A small arm swings under a manikin's chin and holds a microphone. Design the pin that it turns on; it must also give the arm a catch at every quarter turn, of at least 0.15 N m.

Measure everything downward from the floor of a milled seat in the chin. The seat is 10 wide and 19 long with 3 mm corners, and has an M3 insert in its middle. The chin's skin reaches 1.9 below that floor. The arm's top face lies at 4.35. Its bore is 8.2, and 6.25 long. Four 3 mm balls are fixed in the arm on a radius of 6.3, a quarter turn apart with one toward the arm's tip, and stand 0.63 proud. The arm must catch along the seat's length and square to it. Under the arm a wave spring, 8.4 inside, pushes up with 30 N at 2.2 high, resting on an 11 mm washer under the M3 screw's head.

The arm may be knocked downward with 50 N, 20 mm from the axis. Yearly need: 120.

Pin, disc and neck share one axis, so I turn the piece from aluminium 6061-T6 and then mill two flats. They leave the neck 9.9 mm wide, which stops it from turning in the 10 mm seat.

The neck is 2.7 high, so the 16 mm disc below it clears the skin by 0.8 mm. The disc is 1.5 thick and has four 2.2 mm holes on the balls' radius. A 3 mm ball sinks 0.48 mm into such a hole, which leaves 0.15 mm between arm and disc, so the arm bears on its balls and doesn't rub. Climbing out takes 30 N x 6.3 mm x tan 47 = 0.2 N m.

The pin is 8 mm thick and 8.6 long: 0.15 of gap, 6.25 of arm and 2.2 of spring. Tightening the screw therefore can't change the spring's force. The knock bends it with 1 N m, or 21 MPa round the 3.4 mm screw hole.

CAD program (FreeCAD, mm):

```python
"""Holder pivot. A pin under a disc with the holes of the detent; the flats of its neck clock it in the chin.
z points up from the disc's underside, which lies 4.2 below the floor of the chin's seat."""

import math
import FreeCAD as App
import Part
from FreeCAD import Vector

PIVOT_D = 8
PIVOT_L = 8.6
PIVOT_COLLAR_D = 16
PIVOT_COLLAR_L = 4.2
EDGE_BREAK = 0.3
PIVOT_NECK_W = 10
PIVOT_DISC_T = 1.5
DETENT_R = 6.3
DETENT_HOLE_D = 2.2
DETENT_COUNT = 4
CLEARANCE = {3: 3.4, 4: 4.5, 5: 5.5}


def sin(degrees):
    return math.sin(math.radians(degrees))


def cos(degrees):
    return math.cos(math.radians(degrees))


def hole(x, y, diameter):
    return Part.makeCylinder(diameter / 2, PIVOT_L + PIVOT_COLLAR_L + 2, Vector(x, y, -PIVOT_L - 1))


DETENTS = [(DETENT_R * cos(a), DETENT_R * sin(a)) for a in range(0, 360, 360 // DETENT_COUNT)]

collar = Part.makeCylinder(PIVOT_COLLAR_D / 2, PIVOT_COLLAR_L)
pin = Part.makeCylinder(PIVOT_D / 2, PIVOT_L, Vector(0, 0, -PIVOT_L))
pivot = collar.fuse(pin).removeSplitter()
ends = [e for e in pivot.Edges
        if min(abs(e.CenterOfMass.z + PIVOT_L), abs(e.CenterOfMass.z - PIVOT_COLLAR_L)) < 1e-4]
pivot = pivot.makeChamfer(EDGE_BREAK, ends)

flat = (PIVOT_NECK_W - 0.1) / 2
for x in (flat, -flat - PIVOT_COLLAR_D):
    pivot = pivot.cut(Part.makeBox(PIVOT_COLLAR_D, PIVOT_COLLAR_D, PIVOT_COLLAR_L,
                                   Vector(x, -PIVOT_COLLAR_D / 2, PIVOT_DISC_T)))

pivot = pivot.cut(hole(0, 0, CLEARANCE[3]))
for x, y in DETENTS:
    pivot = pivot.cut(hole(x, y, DETENT_HOLE_D))

result = pivot.removeSplitter()
Part.show(result)
```
